A belt pulley drives the wave generator of a robot's wrist reducer through this short shaft, which must keep the belt's pull off the gear. From the inner end, the shaft carries a 10 x 19 x 5 mm ball bearing at 0 to 5 mm, the wave generator at 5 to 22 mm (bore 10 mm, keyway 3 mm) and a 15 x 32 x 9 mm ball bearing at 24 to 33 mm. A loose sleeve of 14.1 mm bore, with a 5 mm keyway right through, follows up to 43 mm, and then the pulley up to 55.5 mm (bore 14 mm, keyway 5 mm). An end washer with an M5 screw clamps sleeve and pulley against the bearing. Peak torque is 3.8 N m, the belt pulls sideways with 300 N, and speed reaches 4,900 rpm. The builder makes 100 robots a year.

With a bearing on each side of the wave generator, the gear sees torque only. The shaft is turned from heat-treated 42CrMo4 bar, and both bearing journals are ground for a light press fit.

Stresses are low. The key seat leaves a core of 8.2 mm in the 10 mm part, where torque gives 16 x 3,800 / (π x 8.2³) = 35 MPa. Where the 14 mm end leaves the bearing, the belt bends it with 300 N x 16 mm, about 18 MPa. The bores therefore set the diameters.

A collar, 19 mm across and 2 mm wide, fills the gap between wave generator and large bearing and locates both.

Two lengths are cut short on purpose. The 15 mm journal ends at 32.5 mm, so the sleeve presses on the bearing's ring and not on the shaft's step. The shaft ends at 55 mm, so the washer reaches the pulley first. Closed key seats hold a key of 12 mm for the wave generator and one of 14 mm for the pulley, which reaches 3 mm into the sleeve's keyway.

The model, in CadQuery:

```python
"""A5 input shaft. Its inner end, from which the brief measures, stands at z = 35, and its outer end at z = 90."""

import cadquery as cq

LEAD = 0.5  # chamfer at the outer end
SLIP = 0.04  # play of a keyed shaft end in its bore
TIGHT = 0.01  # interference of a ground seat with its bearing

KEYS = {10: (3, 1.4), 14: (5, 2.3)}  # DIN 6885: width, depth in the hub
FORK_Y = 60
PULLEY_Z, PULLEY_LENGTH = 18, 12.5
HAT_Z = 40
SHAFT_BEARING = (15, 32, 9)
PILOT_BEARING = (10, 19, 5)
SHAFT_R = (SHAFT_BEARING[0] + TIGHT) / 2
BEARING_Z = (26, 59)
BEARING_END = BEARING_Z[1] + SHAFT_BEARING[2]
PULLEY_END = FORK_Y + PULLEY_Z + PULLEY_LENGTH
END_R, END_Z = 7 - SLIP / 2, PULLEY_END - 0.5
PULLEY_KEY = (14, 75, 89)
WAVE_KEY = (10, 43, 55)
WAVE_Z, PILOT_R = (HAT_Z, BEARING_Z[1] - 2), (PILOT_BEARING[0] + TIGHT) / 2
PILOT_Z = WAVE_Z[0] - PILOT_BEARING[2]
A5_INPUT_SHAFT = [
    (0, PILOT_Z),
    (PILOT_R - 0.3, PILOT_Z),
    (PILOT_R, PILOT_Z + 0.3),
    (PILOT_R, WAVE_Z[1]),
    (9.5, WAVE_Z[1]),
    (9.5, BEARING_Z[1]),
    (SHAFT_R, BEARING_Z[1]),
    (SHAFT_R, BEARING_END - 0.5),
    (END_R, BEARING_END - 0.5),
    (END_R, END_Z - LEAD),
    (END_R - LEAD, END_Z),
    (0, END_Z),
]


def end_tap(size, pitch, z):
    """DIN 332 centre hole with its thread."""
    # a thread stands at its major diameter, with the tap drill's hole below it
    thread = cq.Workplane("XY", origin=(0, 0, z)).circle(size / 2).extrude(-(2 * size + 1))
    drill = cq.Workplane("XY", origin=(0, 0, z)).circle((size - pitch) / 2).extrude(-(2 * size + 3))
    return thread.union(drill)


def key_seat(shaft):
    """The plane of a key seat's floor; x runs along the shaft."""
    floor = shaft / 2 + KEYS[shaft][1] - 0.2 - KEYS[shaft][0]
    return cq.Plane(origin=(floor, 0, 0), xDir=(0, 0, 1), normal=(1, 0, 0))


part = cq.Workplane("XZ").polyline(A5_INPUT_SHAFT).close().revolve(360, (0, 0), (0, 1))

for shaft, start, end in (WAVE_KEY, PULLEY_KEY):
    width = KEYS[shaft][0]
    part = part.cut(
        cq.Workplane(key_seat(shaft))
        .center((start + end) / 2, 0)
        .slot2D(end - start, width)
        .extrude(width)
    )

result = part.cut(end_tap(5, 0.8, END_Z))
```
